Design the open half of the gearbox at the end of a robot vacuum's brush tunnel, 60,000 a year. It also closes that end.

Datum: roller axis at the tunnel's end face, depth counted outward. The tunnel is an ABS arch, 21.3 mm inside and 23.4 mm outside radius, with straight sides to 13 mm below the axis.

On a line rising forward at 52 degrees lie:
- at 0: the roller's 5 mm shaft, in a bronze bush 8 mm across and 5 mm long, from depth 0.8;
- at 21.8 mm: a fixed 2 mm pin for a gear of 15.7 mm tip radius;
- at 41 mm: the motor, 27.7 mm across and 36 mm long, lying back beside the tunnel, its face at depth 0. Pilot 10 mm, two M2.5 threads 16 mm apart, square to the line.

A lid closes the box at depth 12.2 mm and carries the outer ends of the roller's shaft and the gear's pin. The belt between roller and gear pulls 34 N in a jam.

One moulding has to hold three axes, so bush seat, pin seat and motor pilot all come from the same steel and their centres repeat. I choose ABS because the tunnel is ABS and the two can be welded.

A 2.2 mm plate in the tunnel's arch shape, 25 mm in radius, closes the end. A rib 2 mm high lies round the tunnel's outside with 0.1 mm of play. It covers only the upper rear quarter, although the motor would leave it 41 - 27.7 / 2 - 24.9 = 2.25 mm at the front. So it centres the case only while this is pressed forward and down: the welding jig must press it that way, and hold the line of the axes at its 52 degrees.

The box is a taut outline round the three axes with 1.7 mm walls, which leaves the gear about 0.8 mm. Its floor meets the walls in a 0.9 mm radius. Three bosses take the lid's screws.

The bush is pressed into a 7.94 mm seat behind a lead-in. The pin's seat is 1.98 mm and goes right through; the tunnel's end face stops the pin. Even if the case took the belt's whole 34 N, the pressure on the seat's straight part would be 34 / (2 x 1.7) = 10 MPa.

The part in build123d (millimetres):

```python
"""Roller drive case. Its plate closes the tunnel's left end.

The origin is the roller's axis at the tunnel's end face; x runs up the sloping line to the motor, z outward. In the plane "upright", x points to the rear and y up.
"""

import math
from build123d import *

DRAFT = 0.6
LEAN = math.tan(math.radians(DRAFT))
WALL = 2.2
CORNER = 0.9
PILOT = 2.3
SMALL_PILOT = 1.75
SMALL_BOSS = 4.4
SIDES = (1, -1)
MODULE = 0.6
PINION = 13
WHEEL = 51
CENTRES = MODULE * (PINION + WHEEL) / 2
PIN_PRESS = 1.98
PIN_SLIP = 2.05
BUSH_D, BUSH_L, AXLE_D = 8, 5, 5
R_TUNNEL = 21.3
TUNNEL_SKIRT = -13
BELT_CENTRES = 21.8
DRIVE_SLOPE = 128
DRIVE_MOTOR = BELT_CENTRES + CENTRES
DRIVE_DEPTH = 12.2
Z_DRIVE_BUSH = 0.8
DRIVE_SCREWS = [(7.5, 14.2), (7.5, -14.2), (DRIVE_MOTOR + 12.6, 0)]


def toward(r, angle, start=(0, 0)):
    return start[0] + r * math.cos(math.radians(angle)), start[1] + r * math.sin(math.radians(angle))


def panel(w, h, r=0.0, at=((0, 0),), angle=0.0):
    with BuildSketch() as sketch:
        with Locations(*at):
            RectangleRounded(w, h, r, rotation=angle) if r else Rectangle(w, h, rotation=angle)
    return sketch.sketch


def discs(d, at=((0, 0),)):
    with BuildSketch() as sketch:
        with Locations(*at):
            Circle(d / 2)
    return sketch.sketch


def outline(points, r=0.0, grow=0.0):
    with BuildSketch() as sketch:
        with BuildLine():
            Polyline(*points, close=True)
        make_face()
        if grow:
            offset(amount=grow, kind=Kind.INTERSECTION)
        if r:
            fillet(sketch.vertices(), r)
    return sketch.sketch


def hull(circles, grow=0.0):
    """A taut band round circles (x, y, radius), listed anticlockwise."""
    circles = [(x, y, r + grow) for x, y, r in circles]
    pairs = list(zip(circles, circles[1:] + circles[:1]))
    normals = [math.degrees(math.atan2(b[1] - a[1], b[0] - a[0]) - math.acos((a[2] - b[2]) / math.dist(a[:2], b[:2]))) for a, b in pairs]
    with BuildSketch() as sketch:
        with BuildLine():
            for (a, b), start, end in zip(pairs, normals[-1:] + normals, normals):
                turn = (end - start) % 360
                ThreePointArc(*(toward(a[2], start + turn * f, a) for f in (0, 0.5, 1)))
                Line(toward(a[2], end, a), toward(b[2], end, b))
        make_face()
    return sketch.sketch


def wedge(start, end, r=400):
    """A fan between two angles."""
    return outline([(0, 0), *(toward(r, start + (end - start) * k / 4) for k in range(5))])


def pad(sketch, z0, z1, draft=DRAFT, on=Plane.XY, mode=Mode.ADD):
    """Extrudes the sketch from z0 to z1, narrowing by the draft on the way."""
    solids = extrude(sketch, abs(z1 - z0), taper=draft, mode=Mode.PRIVATE).solids()
    add([on.offset(z0).location * (solid if solid.center().Z * (z1 - z0) > 0 else solid.mirror(Plane.XY)) for solid in solids], mode=mode)


def pocket(sketch, z0, z1, draft=DRAFT, on=Plane.XY):
    pad(sketch, z0, z1, draft, on, Mode.SUBTRACT)


def keep(sketch, z0, z1, draft=0.0, on=Plane.XY):
    pad(sketch, z0, z1, draft, on, Mode.INTERSECT)


def dome(sketch, z0, z1, r, draft=DRAFT, mode=Mode.ADD):
    """A pad whose far edge is rounded."""
    with BuildPart() as part:
        pad(sketch, z0, z1, draft)
        fillet(part.edges().group_by(Axis.Z)[-1 if z1 > z0 else 0], r)
    add(part.part, mode=mode)


def basin(sketch, z0, z1, r=CORNER, draft=DRAFT):
    """A pocket whose floor meets its walls in a radius."""
    dome(sketch, z0, z1, r, draft, Mode.SUBTRACT)


def drill(d, at, z0, z1, on=Plane.XY):
    pocket(discs(d, at), z0, z1, 0, on)


def turn(profile, at=((0, 0),), on=Plane.XY, mode=Mode.ADD):
    """Revolves a profile of (radius, height) about upright axes."""
    solid = revolve(Plane.XZ * outline(profile), Axis.Z, mode=Mode.PRIVATE)
    add([on.location * Pos(*place) * solid for place in at], mode=mode)


def pilots(at, z, depth, d=PILOT, mode=Mode.SUBTRACT):
    """Tapered holes for thread-forming screws, with a lead-in; the depth counts down from z."""
    turn([(0, z), (d / 2 + 0.35, z), (d / 2, z - math.copysign(0.35, depth)), (d / 2 - abs(depth) / 70, z - depth), (0, z - depth)], at, mode=mode)


def bush_seat(at, floor, mouth, straight=3.9):
    """A straight seat for a bush, behind a lead-in."""
    r, way = BUSH_D / 2 - 0.03, math.copysign(1, mouth - floor)
    turn([(0, floor), (r, floor), (r, floor + straight * way), (r + 0.5, mouth), (0, mouth)], at, mode=Mode.SUBTRACT)


def pin_seats(at, floor, mouth, d=PIN_SLIP):
    """Holes for gear pins, with a lead-in."""
    turn([(0, floor), (d / 2, floor), (d / 2, mouth - math.copysign(0.5, mouth - floor)), (d / 2 + 0.5, mouth), (0, mouth)], at, mode=Mode.SUBTRACT)


MOTOR_HOLES = [(0, 8), (0, -8)]  # can motors of 28 mm: two M2.5, 16 apart, pilot 10


def tunnel_section(r, z0, lean):
    with BuildSketch() as sketch:
        with BuildLine():
            a, b = toward(r, DRAFT), (r + lean * -z0 * LEAN, z0)
            ThreePointArc(a, (0, r), (-a[0], a[1]))
            Polyline(a, b, (-b[0], z0), (-a[0], a[1]))
        make_face()
    return sketch.sketch


def drive_outline(grow=0.0):
    return hull([(0, 0, 12.6), (BELT_CENTRES, 0, 18.3), (DRIVE_MOTOR, 0, 14.5), (BELT_CENTRES, 0, 18.3)], grow)


counter, upright = [(BELT_CENTRES, 0)], Plane.XY.rotated((0, 0, -DRIVE_SLOPE))
with BuildPart() as part:
    pad(tunnel_section(R_TUNNEL + 3.7, TUNNEL_SKIRT, 0), 0, WALL, 0, upright)
    pocket(panel(2, 11, 0, [(s * (R_TUNNEL + 3.3), TUNNEL_SKIRT + 5) for s in SIDES]), 0, WALL, 0, upright)
    with BuildPart():
        turn([(R_TUNNEL + 2.2, 0), (R_TUNNEL + 3.6, 0), (R_TUNNEL + 3.5, -2), (R_TUNNEL + 2.4, -2)])
        keep(wedge(10, 100), -3, 1, 0, upright)
    pad(drive_outline(), 0, DRIVE_DEPTH)
    basin(drive_outline(-1.7), DRIVE_DEPTH, WALL)
    pad(discs(SMALL_BOSS, DRIVE_SCREWS), WALL, DRIVE_DEPTH)
    pilots(DRIVE_SCREWS, DRIVE_DEPTH, 7, SMALL_PILOT)
    pad(discs(BUSH_D + 3), WALL, Z_DRIVE_BUSH + BUSH_L)
    bush_seat([(0, 0)], Z_DRIVE_BUSH, Z_DRIVE_BUSH + BUSH_L, 2.9)
    drill(AXLE_D + 0.6, [(0, 0)], 0, Z_DRIVE_BUSH)
    pin_seats(counter, 0, WALL, PIN_PRESS)  # the tunnel's end face stops the pin
    drill(10.1, [(DRIVE_MOTOR, 0)], 0, WALL)
    drill(2.7, [(DRIVE_MOTOR + x, y) for x, y in MOTOR_HOLES], 0, WALL)

result = part.part
```
